Four cables lie in a flat loop round a swivelling drive unit and roll to and fro as it turns. This part is the fixed outer fence that keeps them on their pan. Measured from the swivel axis, the outermost cable, 6 mm thick, runs at a radius of 330 mm; the thickest, 14 mm, reach 16 mm above the pan. They leave a fixed clamp at 65 degrees and follow the fence until they turn inward into the rolling bend, at 150 degrees at the furthest. The pan is 8 mm weldable aluminium, with its edge at radius 350 mm, from 55 to 185 degrees. The vehicle's frame can come down to 21 mm above it. 60 a year.

The outermost cable's skin is at 333 mm, so the fence's inner face goes at 334 mm: close enough to keep the cables in their lanes, with 1 mm to slide. It is 16 mm high, level with the top of the thickest cables and 5 mm under the frame at its lowest.

It starts at 70 degrees, clear of the clamp, and ends at 155, just past the furthest place where the cables turn inward. That makes an arc of 85 degrees, about 498 mm of strip.

I use 3 mm aluminium so that it welds to the pan. The strip is laser-cut flat and rolled to radius. Its outside lies 13 mm in from the pan's edge, which leaves a ledge for the weld on the side where no cable rubs.

The part in build123d (millimetres):

```python
"""Loop rim. The origin is on the swivel axis at half the rim's height, 8 above the pan; the arc is drawn from 0 to 85 degrees and stands on the pan turned by 70."""

from build123d import *

SHEET = 3
SENSOR_CABLE = 6
SENSOR_LANE = 20
LOOP_R = (150, 310)
RIM_R = LOOP_R[1] + SENSOR_LANE + SENSOR_CABLE / 2 + 1
RIM_ARC = (70, 155)
LOOP_WALL_H = 16


def sector(radii, angles):
    """A piece of a ring, in the open sketch."""
    with BuildLine() as rim:
        inner, outer = [CenterArc((0, 0), r, angles[0], angles[1] - angles[0]) for r in radii]
        for end in (0, 1):
            Line(inner @ end, outer @ end)
    make_face(rim.edges())


radius = RIM_R
angles = RIM_ARC

with BuildPart() as wall:
    with BuildSketch():
        sector((radius, radius + SHEET), (0, angles[1] - angles[0]))
    extrude(amount=LOOP_WALL_H / 2, both=True)

result = wall.part
```
